- One of twelve planks that make up the fixed table of a large router. The gaps between them serve as T-slots.
- The planks lie at 223 mm pitch with 18 mm gaps, for M16 T-nuts to DIN 508.
- Under each gap runs a steel channel 3,660 long, with a chamber 32 wide and 13 deep. The nuts pull up against the planks' edges.
- Eight supports, each 40 wide, cross below at 500 pitch, centred on the length. Each has an M8 thread 60 off the plank's centreline, on alternate sides; for someone who looks along the table from either end, the nearest is on the left.
- A strip is screwed to each end face with two M6 screws 140 apart.
- Load: 2 kN, the plank's share of the table's 24 kN, taken at one spot midway between supports.
- People walk on it, and workpieces slide over it.
- 360 a year.

Pitch less gap gives a width of 205 mm, and the channels set the length at 3,660. That suits S235 flat bar 220 wide, sawn to length, milled to width on both edges, ground and painted. Rolled edges would vary too much for slots that have to take 18 mm nuts.

The thickness is 17 mm. With 2 kN midway over a 500 mm span, the bending stress is 2,000 x 500 / 4 / 9,870 = 25 MPa and the sag about 0.3 mm, even without help from the neighbouring spans. Together with the chamber it makes a slot 30 mm deep. Each edge overhangs the chamber by 7 mm, and the nuts bear there.

Eight countersunk M8 screws hold the plank, so nothing stands above the top. They alternate 60 mm either side of the middle, as the supports' threads do. The end faces are tapped M6, 12 mm deep, at half thickness.

CAD program (build123d, mm):

```python
"""Table plank."""

from build123d import *

RIGHT = (1, 0, 0)
BACK = (0, 1, 0)
UP = (0, 0, 1)
SIDES = (-1, 1)


def row(count, pitch, middle=0):
    return [middle + (k - (count - 1) / 2) * pitch for k in range(count)]


PITCH = {3: 0.5, 4: 0.7, 5: 0.8, 6: 1, 8: 1.25, 10: 1.5, 12: 1.75, 16: 2, 24: 3}
CLEAR = {3: 3.4, 4: 4.5, 5: 5.5, 6: 6.6, 8: 9, 10: 11, 12: 13.5, 16: 17.5, 24: 26}
BEARER_ROW = row(8, 500)
PLANK = (3660, 205, 17)
PLANK_SCREWS = [(y, 60 * (-1) ** k) for k, y in enumerate(BEARER_ROW)]
EDGE_STRIP_SCREWS = row(2, 140)
COUNTERSINK = 18  # ISO 10642 M8
ON, UNDER = (Align.CENTER, Align.CENTER, Align.MIN), (Align.CENTER, Align.CENTER, Align.MAX)
CUT = Mode.SUBTRACT


def at(x, y, z, up=UP, along=None):
    """A place whose z points up and whose x points along."""
    return Location(Plane((x, y, z), x_dir=along or (BACK if up[0] else RIGHT), z_dir=up))


def spots(points, z=0, place=Location(), up=UP):
    return [place * at(x, y, z, up) for x, y in points]


def drill(places, d, depth):
    with Locations(*places):
        Cylinder(d / 2, depth, align=UNDER, mode=CUT)


def tap_blind(places, thread, depth):
    drill(places, thread, depth)
    drill(places, round(thread - PITCH[thread], 1), depth + 3 * PITCH[thread])


def countersink(places, d, bore):
    with Locations(*places):
        Cone(bore / 2, d / 2, (d - bore) / 2, align=UNDER, mode=CUT)


with BuildPart() as plank:
    Box(*PLANK, align=ON)
    drill(spots(PLANK_SCREWS, PLANK[2]), CLEAR[8], PLANK[2])
    countersink(spots(PLANK_SCREWS, PLANK[2]), COUNTERSINK, CLEAR[8])
    tap_blind([at(s * PLANK[0] / 2, y, PLANK[2] / 2, (s, 0, 0)) for s in SIDES for y in EDGE_STRIP_SCREWS], 6, 12)

result = plank.part
```
